- The driving tyre of a 355 g classroom robot, on smooth indoor floors and printed mats.
- It must roll at about 42 mm diameter, because that sets the height of the floor sensors.
- Datum: the wheel's middle plane. The plastic hub has two staggered rows of twelve lugs, 35 mm across out to 3.2 mm each side, sloping down to 30 mm at 4.1 mm. Beside them a 27 mm barrel runs to 6.1 mm outboard and 7.3 mm inboard. On the inboard side the gaps between the lugs cut right through the barrel and leave it as twelve teeth.
- The deck's notch begins 13 mm inboard and is 50 mm long. The upper deck is 25 mm above the axle.
- It carries 1.8 N and passes up to 30 N mm before it slips. It is fitted by hand, without glue.
- Yearly need: 10,000.

Grip on smooth floors and fitting by hand both point to natural rubber. The 26.2 mm side openings have to pass over 35 mm lugs, a stretch of 34 %, which this rubber takes easily.

Once on, the tyre is stretched by 0.4 mm on the radius, and the lugs press into its seat to carry the torque. Two ribs, 1.3 mm high, stand on either side of the lugs and stop it creeping sideways. At 19 mm it is wider than the hub: the outer bead closes over the edge of the hub's face, and the inner one grips the barrel.

Eighteen wavy grooves, 1.4 mm wide and 1 mm deep, cross the tread. They leave 2.8 mm of rubber over the seat.

It is pressed between two plates that part round the middle of the tread, round a loose mandrel that forms the inside. The tyre is then peeled off the mandrel in the open. A seam 0.5 mm wide and 0.1 mm high is allowed for in the 42 mm. That is the size as moulded: on the hub, the stretch carries the tread out by about 0.3 mm on the radius, to some 42.6 mm. This lifts the floor sensors by the same 0.3 mm, and is still about 42 mm.

CAD program (CadQuery, mm):

```python
"""Tyre. A shell with two beads, and the mould's seam round the middle of its tread."""

import cadquery as cq

TYRE_D, TYRE_W, TYRE_SHOULDER, TYRE_MOUTH = 42, 19, 2.5, 1.2
TYRE_STRETCH = 0.4  # radial, on the hub
SEAM_W, SEAM_H = 0.5, 0.1
SIDEWALL_T, TYRE_RIB_H, TYRE_RIB_W = 2.6, 1.3, 2
GROOVES, GROOVE_W, GROOVE_DEPTH, GROOVE_WAVE, GROOVE_END_R = 18, 1.4, 1, 1.5, 18
HUB_D = 35
RIM_W = 8.2
BARREL_D = 27
HUB_FACE_T = 2
LUG_DROP = 0.9
HUB_OUT = RIM_W / 2 + HUB_FACE_T


def row(count, pitch):
    return [(k - (count - 1) / 2) * pitch for k in range(count)]


def tyre_inside():
    """The inside of the tyre's section, from bead to bead. Two ribs take the hub's lugs between them."""
    bead, seat, lug = BARREL_D / 2 - TYRE_STRETCH, HUB_D / 2 - TYRE_STRETCH, RIM_W / 2 - LUG_DROP
    side = [(bead, HUB_OUT), (seat, TYRE_W / 2 - SIDEWALL_T), (seat, lug + TYRE_RIB_W), (seat - TYRE_RIB_H, lug + TYRE_RIB_W - 0.3), (seat - TYRE_RIB_H, lug + 0.5), (seat, lug)]
    return side + [(r, -z) for r, z in reversed(side)]


outer, half, bead = TYRE_D / 2 - SEAM_H, TYRE_W / 2, BARREL_D / 2 - TYRE_STRETCH
section = (
    cq.Sketch()
    .polygon([(bead, -half), (outer, -half), (outer, half), (bead, half), *tyre_inside(), (bead, -half)])
    .vertices(">X")
    .fillet(TYRE_SHOULDER)
    .reset()
    .vertices("<X and (>Y or <Y)")
    .fillet(TYRE_MOUTH)
    .reset()
    .push([(outer, 0)])
    .rect(2 * SEAM_H, SEAM_W)
    .reset()
    .clean()
)
tyre = cq.Workplane("XZ").placeSketch(section).revolve(360, (0, 0, 0), (0, 1, 0))

# one wavy groove across the tread and down both shoulders
y0, y1 = row(2, GROOVE_W)
carcass = (
    cq.Workplane("XY")
    .cylinder(TYRE_W - GROOVE_DEPTH, outer - GROOVE_DEPTH)
    .edges("%CIRCLE")
    .fillet(TYRE_SHOULDER - GROOVE_DEPTH)
)
groove = (
    cq.Workplane("YZ")
    .workplane(offset=GROOVE_END_R)
    .moveTo(y0, 0)
    .threePointArc((y0 + GROOVE_WAVE, half / 2), (y0 + GROOVE_WAVE / 2, half + 1))
    .lineTo(y1 + GROOVE_WAVE / 2, half + 1)
    .threePointArc((y1 + GROOVE_WAVE, half / 2), (y1, 0))
    .threePointArc((y1 - GROOVE_WAVE, -half / 2), (y1 - GROOVE_WAVE / 2, -half - 1))
    .lineTo(y0 - GROOVE_WAVE / 2, -half - 1)
    .threePointArc((y0 - GROOVE_WAVE, -half / 2), (y0, 0))
    .close()
    .extrude(outer)
    .cut(carcass)
)
for k in range(GROOVES):
    tyre = tyre.cut(groove.rotate((0, 0, 0), (0, 0, 1), (k + 0.5) * 360 / GROOVES))

result = tyre
```
